The outer end of a robot's flipper needs a wheel for its toothed rubber belt to turn round. The belt is 40 mm wide, with its pitch line 2.5 mm above the inner face. Inside it has round lugs of 6 mm radius every 30.8 mm, 36 mm wide, and a middle guide rib 8 mm wide and 6.5 mm high. The wheel runs on two 15 x 28 x 7 bearings whose outer faces are 36 mm apart, even about the belt's middle. The flipper narrows to a 30 mm radius here, and the belt must stand well proud of it. Load is about 600 N, from belt tension and half the robot's weight, at up to 216 rpm, in grit and water from -20 to 60 °C. Build 240 a year.

Eight lugs round the wheel give a pitch radius of 39.2 mm, so the rim's radius is 36.7 mm. That lifts the belt clear of the flipper's 30 mm end.

Acetal runs quietly against rubber, takes up little water and needs no coat. The wheel is turned, and then its pockets and holes are milled. It is 36 mm wide, as wide as the lugs.

Eight round pockets of 13 mm give the 12 mm lugs some room. A groove 9 mm wide and 7 mm deep takes the guide rib and keeps the belt on. The bearings sit in 7 mm deep seats bored 0.2 mm under size, as plastic needs more grip than metal and loses some of it in the heat: from 20 to 60 °C the acetal outgrows the steel rings by 28 × 0.000098 × 40 = 0.11 mm. That leaves a new wheel 0.09 mm at 60 °C, where seats bored 0.08 mm under size would leave the rings 0.03 mm loose, to creep and wear their seats. The tighter seats squeeze the bearings, so whoever picks these is asked for C3 clearance. Acetal also slackens under a lasting squeeze, by about half in a year, and half of 0.2 mm is no more than the heat takes. So a wheel that has lain for six weeks with its bearings in must be run at 60 °C under 600 N, with the outer rings marked. If they creep, the bearings need a metal hub screwed to the wheel. A lip between them, 22 mm long and bored 24 mm, sets their distance. At 600 N the seats see 600 / (2 × 7 × 28) = 1.5 MPa. Eight 9 mm holes lighten the web.

The part in FreeCAD (millimetres):

```python
"""Tip wheel. z runs along its axis, from the belt's middle."""

import FreeCAD as App
import Part
from FreeCAD import Vector
from math import cos, radians, sin

Z = Vector(0, 0, 1)


def polar(r, angle, z=0):
    return Vector(r * cos(radians(angle)), r * sin(radians(angle)), z)


def ring(d, count, start=0, z=0):
    return [polar(d / 2, start + 360 * k / count, z) for k in range(count)]


WHEEL_R = 115
WHEEL_W = 36
WHEEL_TEETH = 24
BAND = 5
LUG_R = 6
RIB_W = 8
PITCH_R = WHEEL_R + BAND / 2
TIP_TEETH = 8
TIP_PITCH_R = PITCH_R * TIP_TEETH / WHEEL_TEETH
TIP_R = TIP_PITCH_R - BAND / 2
TIP_BEARING = (15, 28, 7)


def half_section(*points):
    """The half section (diameter, z) of a turned piece; a third number chamfers that corner."""
    corners, path = [Vector(p[0] / 2, 0, p[1]) for p in points], []
    for k, p in enumerate(points):
        here, others = corners[k], (corners[k - 1], corners[(k + 1) % len(points)])
        path += [here + (other - here).normalize() * p[2] for other in others] if len(p) > 2 else [here]
    return Part.Face(Part.makePolygon(path + path[:1]))


def wheel_rim(r):
    """The rim's half section, with the groove for the guide rib."""
    w, groove, root = WHEEL_W / 2, RIB_W / 2 + 0.5, 2 * (r - LUG_R - 1)
    return [(2 * r, -w, 1), (2 * r, -groove), (root, -groove), (root, groove), (2 * r, groove), (2 * r, w, 1)]


def make_tip_wheel():
    (_, outside, width), w = TIP_BEARING, WHEEL_W / 2
    bore = outside - 0.2  # by 60 degrees the acetal has outgrown the steel rings by 0.11
    section = half_section(*wheel_rim(TIP_R), (bore, w, 0.5), (bore, w - width), (outside - 4, w - width), (outside - 4, width - w),
                           (bore, width - w), (bore, -w, 0.5))
    # the seam of the turned faces lies in a lug pocket
    section.rotate(Vector(0, 0, 0), Z, 180 / TIP_TEETH)
    wheel = section.revolve(Vector(0, 0, 0), Z, 360)
    pockets = [Part.makeCylinder(LUG_R + 0.5, WHEEL_W + 2, c) for c in ring(2 * TIP_R, TIP_TEETH, 180 / TIP_TEETH, -w - 1)]
    holes = [Part.makeCylinder(9 / 2, WHEEL_W + 2, c) for c in ring(45, TIP_TEETH, z=-w - 1)]
    return wheel.cut(pockets + holes)


result = make_tip_wheel()
Part.show(result)
```
